40,000 a year of a small connecting link, two to each gripper. It joins a servo-driven crank to a sliding finger.

Both ends turn on 4 mm plastic journals, 26.5 mm apart, with a 0.25 mm radius at their roots. Each journal leaves 3.2 mm between its shoulder and the 5 mm washer head that keeps the link on. The crank end swings through 132 degrees.

A twin link works in the same plane, turned half a turn about the crank's axis. At the shut end, the line between a link's pins passes 8.6 mm from that axis, so neither link may reach the axis itself.

Pull is about 30 N when gripping the full payload and 90 N if the servo stalls. Indoor use, with no oiling of the pins.

A flat ABS moulding, 3 mm thick, fits the 3.2 mm gap with 0.2 mm of end play. It comes from a two-plate tool with no slides, and one shape serves both positions, which suits 40,000 a year.

The eyes are 4.2 mm for free turning on the 4 mm journals, and chamfered 0.3 mm on the back to clear the radius at the journal's root. At 8 mm wide, the link keeps 1.9 mm of wall round each eye.

The body bows 4 mm to one side. Fitted with the bow toward the crank's axis, its edge stays 8.6 - 4 - 4 = 0.6 mm short of that axis, so the twins clear each other by about 1 mm. The bow also adds bending: at a 90 N stall the middle sees 90/24 + 90 x 4/32 = 15 MPa, and about 5 MPa at the payload. The front edges are rounded 0.4 mm, and the tool parts where that rounding starts.

The part in build123d (millimetres):

```python
"""Link."""

from build123d import *

LINK = 26.5
LINK_W = 8
LINK_T = 3
LINK_BOW = 4
LINK_EDGE = 0.4
LINK_PLAY = 0.2  # on the journal's diameter
JOURNAL_D = 4  # moulded on finger and crank
LEAD_IN = 0.3  # chamfer on the back of the eyes

with BuildPart() as link:
    with BuildSketch():
        with BuildLine(mode=Mode.PRIVATE) as spine:
            ThreePointArc((0, 0), (LINK / 2, -LINK_BOW), (LINK, 0))
        SlotArc(spine.edge(), LINK_W)
    extrude(amount=LINK_T, dir=(0, 0, 1))
    fillet(link.edges().group_by(Axis.Z)[-1], LINK_EDGE)
    eye = (JOURNAL_D + LINK_PLAY) / 2
    with Locations(Rot(X=180), Pos(LINK, 0) * Rot(X=180)):
        CounterSinkHole(eye, eye + LEAD_IN, counter_sink_angle=90)

result = link.part
```
